- Magnetises one pole of a two-phase stepper motor; four coils in series make a phase.
- Datum: motor's axis, with the pole along x and the stack's middle at z = 0.
- Insulated pole: 5.96 mm wide in y, 24.8 mm long in z, corners of 0.8 mm.
- Room along x: outer rim at 18.27 mm; inner flange at 14.65 mm over the ends. In the slot the lined shoe slopes from x = 15.2 at the pole's side to 14.4 at y = 4.6.
- An equal coil stands at 45° on each side; the winding nozzle needs 1.8 mm between them.
- Both wire ends leave toward the rear, −z.
- Wound clockwise from start to finish, seen from outside toward the motor's axis; the motor's other four coils are wound the opposite way.
- 1.68 A; at least 55 ampere-turns; at most 0.42 Ω cold.
- Winding up to 120 °C.
- 2 million a year of this winding direction.

At 1.68 A, 36 turns give 60 ampere-turns. Copper of 0.375 mm, 0.4 mm over the enamel, runs to 2.41 m, so the coil has 0.0175 × 2.41 / 0.110 = 0.38 Ω.

It is wound straight onto the insulated pole by a nozzle. The wire's own tension holds it, and it can run on to the next coil without a joint.

The turns lie in six layers of 7, 6, 7, 7, 5 and 4, at a pitch of 0.41 mm. The layers follow the sloping shoe and then shorten where the neighbouring coil comes close, which leaves 1.9 mm for the nozzle. The wire steps along the pole in the corners and lies straight between them.

The first turn starts at the outer rim, where the wire comes in. With an even number of layers the last one also ends toward the rim. Both tails stand 2.3 mm over the stack's rear face.

The part in build123d (millimetres):

```python
"""Coil."""

import functools
import math
from build123d import *

SHEET, STATOR_SHEETS = 0.5, 46
STACK = STATOR_SHEETS * SHEET
STEM_W = 4.2
SLOT_FLOOR = 19.15
LINER = 0.85
LINER_PLAY = 0.03
SADDLE_H, SADDLE_R = 0.9, 0.8
WIRE_D, WIRE_PITCH = 0.4, 0.41  # 0.375 mm copper under its enamel, 2.41 m a coil, 1.53 ohm a phase
LAYER_TURNS = (7, 6, 7, 7, 5, 4)  # 36 turns; the first lies alone at the rim, where the wire comes in
TAIL_H, WIRE_PLAY, START_PLAY = 2.3, 0.005, 0.03
FORWARD = 1
LINED = LINER_PLAY + LINER


def rounded(corners, closed):
    """Lines and tangent arcs through corners, each a point and a radius."""
    spans = []
    for k, (point, radius) in enumerate(corners):
        if not radius:
            spans.append((point, None, point))
            continue
        back, on = (corners[k - 1][0] - point).normalized(), (corners[(k + 1) % len(corners)][0] - point).normalized()
        half = math.radians(back.get_angle(on)) / 2
        reach = radius / math.tan(half)
        spans.append((point + back * reach, point + (back + on).normalized() * (radius / math.sin(half) - radius), point + on * reach))
    edges = []
    for k, (start, middle, end) in enumerate(spans):
        if middle is not None:
            edges.append(Edge.make_three_point_arc(start, middle, end))
        if closed or k < len(spans) - 1:
            edges.append(Edge.make_line(end, spans[(k + 1) % len(spans)][0]))
    return Wire(edges)


def coil_sides():
    """Each straight of the wire round the pole on x, four to a turn: its distance from the axis, and its layer."""
    sides, x = [], SLOT_FLOOR - LINED - WIRE_D / 2 - START_PLAY
    for layer, turns in enumerate(LAYER_TURNS):
        for k in range(4 * turns):
            x += bool(k) * WIRE_PITCH / 4 * (1 if layer % 2 else -1)
            sides.append((x, layer))
    return sides[:-1]


def coil_corners(hand):
    """Seen along the pole: the corners between those straights, each with its radius, and the tips of both tails at the rear."""
    layers, corners = [layer for _, layer in coil_sides()], []
    for k, pair in enumerate(zip(layers, layers[1:])):
        along, across = (WIRE_D / 2 + WIRE_PLAY + layer * WIRE_PITCH for layer in pair[::-1 if k % 2 else 1])
        side, end = ((-hand, 1), (hand, 1), (hand, -1), (-hand, -1))[k % 4]
        corners.append((Vector(0, side * (STEM_W / 2 + LINED + along), end * (STACK / 2 + SADDLE_H + across)), SADDLE_R + along))
    start, finish = (Vector(0, corner.Y, -STACK / 2 - TAIL_H) for corner, _ in (corners[0], corners[-1]))
    return [(start, 0), *corners, (finish, 0)]


@functools.cache
def make_coil():
    """One wire, which moves on along the pole in each corner."""
    places, faces, rings = [x for x, _ in coil_sides()], [], []
    for k, edge in enumerate(rounded(coil_corners(FORWARD), closed=False).edges()):
        a, b = places[k // 2], places[(k + 1) // 2]
        steps = [n / 6 for n in range(7)] if k % 2 else [0, 1]
        rings.append([Wire.make_circle(WIRE_D / 2, Plane(edge @ t + (a + t * (b - a), 0, 0), x_dir=(1, 0, 0), z_dir=edge % t)) for t in steps])
        faces += Shell.make_loft(rings[-1]).faces()
    with BuildPart() as coil:
        add(Solid(Shell([Face(rings[0][0]), *faces, Face(rings[-1][-1])])).fix(), clean=False)
    return coil.part


result = make_coil()
```
